Instruments in a vacuum station slide into a rack on angle-shaped slides. Four of these uprights, two on each side, hold the slides. Heights count from the upright's lower end.

- It stands between steel frame members 698.4 mm apart, which are 38.1 mm wide and flush with the face that takes the slides.
- Two slides are fixed to that face by one M5 screw each, at heights of 68.1 and 259.6 mm. The slides hold the nuts, so the screws, with heads 9.5 mm across, come from the upright's side.
- Load: a rack of about 24 kg. Units drawn out rest up to 87 mm ahead of the front pair, which then take 171 N each, up to 34 mm from the face.
- One upright also takes the edge of a steel strip, welded on along its full height, 19 mm behind the screws' line.
- Needed: 120 a year. Clean, dry workshop.

Each upright needs a flat face for the slides, a way in for the screws, and a flat side for a welded strip. A channel gives all three.

It is laser-cut from 1.9 mm S235 and folded twice, then welded into the frame. The channel is 32 mm deep, inside the 38.1 mm of the frame members, with legs of 30 mm. One leg faces the rack. The web lies 19 mm behind the screws and takes the strip.

The slide's screws clamp the inner leg only, through 5.5 mm holes. In line with them the outer leg has 11 mm holes, which let the 9.5 mm heads and the driver through. A closed tube with plain holes would seat the heads on its outer wall, and need screws 40 mm long that squeeze its walls together.

Both legs also have slots of 7 x 18 mm at a pitch of 32 mm, left out where the screws sit.

The load acts up to 50 mm from the channel's middle and bends it with at most 171 x 0.05 = 8.6 N m, about 6 MPa.

The inner leg is worked harder. Half the rack's weight, 118 N, tips the slides on each side with up to 118 x 0.034 = 4.0 N m. If one screw took all of that, 16 mm above the place where its slide bears on the leg, it would pull the leg with 250 N, 17 mm from the web. Spread over some 44 mm of the leg's height, this gives about 160 MPa, against a yield point of 235 MPa.

The part in FreeCAD (millimetres):

```python
"""Rack upright. Channel, slotted through both legs; it faces the rack at x = 0."""

import FreeCAD as App
import Part
from FreeCAD import Vector

RIGHT = Vector(1, 0, 0)
LEFT = Vector(-1, 0, 0)
HEIGHT = 800
FLOOR_GAP = 100
TUBE = 38.1
RAIL_H = 63.5
DECK = FLOOR_GAP + RAIL_H  # top of the bottom rails
TOP = FLOOR_GAP + HEIGHT
CEILING = TOP - TUBE  # underside of the top rails
POST_L = CEILING - DECK
MID_SHEET = 1.9
UPRIGHT_D = 32
UPRIGHT_LEG = 30
UPRIGHT_PITCH = 32
UPRIGHT_SLOT = (7, 18)
SLIDE_LEG = 30
ACCESS_D = 11
POWER_Z = 208.5
DRIVE_Z = 400
CASE_MARGIN = 5
CLEAR = {3: 3.4, 4: 4.5, 5: 5.5, 6: 6.6, 8: 9, 10: 11, 12: 13.5}


def drill(part, d, starts, way, depth):
    return part.cut([Part.makeCylinder(d / 2, depth, start, way) for start in starts])


def bent_block(inset, radius):
    """The upright's envelope, inset from the web and the legs, with its two bends rounded."""
    web = inset - TUBE / 2
    block = Part.makeBox(UPRIGHT_D - 2 * inset, UPRIGHT_LEG - inset, POST_L, Vector(inset, web, 0))
    bends = [e for e in block.Edges if e.Length > POST_L - 0.01 and e.CenterOfMass.y < web + 0.01]
    return block.makeFillet(radius, bends)


def slot(z):
    """An upright slot through both legs, centred at height z."""
    width, length = UPRIGHT_SLOT
    r = width / 2
    low, high = z - length / 2 + r, z + length / 2 - r
    outline = Part.Wire([
        Part.LineSegment(Vector(0, r, low), Vector(0, r, high)).toShape(),
        Part.Arc(Vector(0, r, high), Vector(0, 0, high + r), Vector(0, -r, high)).toShape(),
        Part.LineSegment(Vector(0, -r, high), Vector(0, -r, low)).toShape(),
        Part.Arc(Vector(0, -r, low), Vector(0, 0, low - r), Vector(0, r, low)).toShape(),
    ])
    return Part.Face(outline).extrude(RIGHT * UPRIGHT_D)


def slide_screw_z(unit_z):
    return unit_z + CASE_MARGIN - MID_SHEET + SLIDE_LEG - 10


def upright_screw_zs():
    return [slide_screw_z(unit_z) - DECK for unit_z in (POWER_Z, DRIVE_Z)]


def upright_slot_zs():
    return [z for z in range(UPRIGHT_PITCH, int(POST_L) - 20, UPRIGHT_PITCH) if all(abs(z - screw) > UPRIGHT_SLOT[1] for screw in upright_screw_zs())]


screws = upright_screw_zs()

# folded square with an inner radius of one thickness
upright = bent_block(0, 2 * MID_SHEET).cut(bent_block(MID_SHEET, MID_SHEET))
upright = upright.cut([slot(z) for z in upright_slot_zs()])
upright = drill(upright, CLEAR[5], [Vector(0, 0, z) for z in screws], RIGHT, UPRIGHT_D)
upright = drill(upright, ACCESS_D, [Vector(UPRIGHT_D, 0, z) for z in screws], LEFT, MID_SHEET)  # the slides' screws pass the outer leg

result = upright
Part.show(result)
```
